A balance's load receiver hangs from the short arm of a lever, and this piece is the link. It must pull straight and add almost no stiffness as the lever tilts.

Heights are from the receiver's clamp screw:
- receiver: a flat lug from −4 to +4 mm, M3 screw at 0;
- lever: a flat face 6 mm wide that starts at +32 mm, M3 screw at +35 mm, practically in the lug's plane but facing the opposite way;
- both have clamp plates that reach 3 mm to either side of the screw.

Pull: up to 10 N. The lever tilts 0.24 degrees each way. When the balance is carried, the receiver can jump up 0.15 mm, and the link must survive that. Indoors, dry. Make 3,000 a year.

The link works in tension, so it can be very thin: 0.1 mm phosphor bronze, stamped from spring strip. Between the clamps it is necked to 2 mm. At 10 N that is 10 / 0.2 = 50 MPa, far below the strength of hard bronze.

The neck runs from 3.5 to 32.5 mm, so both its ends lie on the lug and on the lever's face. Its length keeps it soft, so that little twist or side force passes on to the lever.

It also protects the lever. If the receiver jumps 0.15 mm, the strip buckles at about 1 N and bows out by 1.3 mm. That bends it to roughly 180 MPa, and it straightens again.

The ends are 6 mm wide, to suit the lever's face, with 3.2 mm holes 35 mm apart and rounded corners.

CAD program (build123d, mm):

```python
"""Coupling strip."""

from build123d import *

LEAF_T = 0.1
COUPLING_Z = 30
LEVER_Z = 62
LEVER_T = 6
LEVER_MID = LEVER_Z + LEVER_T / 2


def outline(corners):
    """A face from corners (u, v) or (u, v, radius)."""
    clockwise = sum(a[0] * b[1] - a[1] * b[0] for a, b in zip(corners, corners[1:] + corners[:1])) < 0
    face = Face(Wire.make_polygon([c[:2] for c in corners[::-1 if clockwise else 1]]))
    for u, v, r in (c for c in corners if len(c) == 3):
        face = face.fillet_2d(r, [face.vertices().sort_by_distance((u, v, 0))[0]])
    return face


def both_sides(corners):
    """The corners of the right half, and their mirror images."""
    return corners + [(-c[0], *c[1:]) for c in reversed(corners)]


def flexure(length, width, neck, free):
    """A strip with a screw hole at 0 and at length, necked along its free span."""
    half = [(width / 2, -3.5, 1), (width / 2, free[0] - 0.5, 0.3), (neck / 2, free[0] - 0.5, 0.8), (neck / 2, free[1] + 0.5, 0.8), (width / 2, free[1] + 0.5, 0.3), (width / 2, length + 3, 1)]
    return both_sides(half), [(0, 0, 3.2), (0, length, 3.2)], LEAF_T


COUPLING_STRIP = flexure(LEVER_MID - COUPLING_Z, 6, 2, (4, LEVER_Z - COUPLING_Z))


def stamped(corners, holes, thickness):
    with BuildPart() as piece:
        with BuildSketch():
            add(outline(corners))
            for x, y, d in holes:
                with Locations((x, y)):
                    Circle(d / 2, mode=Mode.SUBTRACT)
        extrude(amount=thickness)
    return piece.part


result = stamped(*COUPLING_STRIP)
```
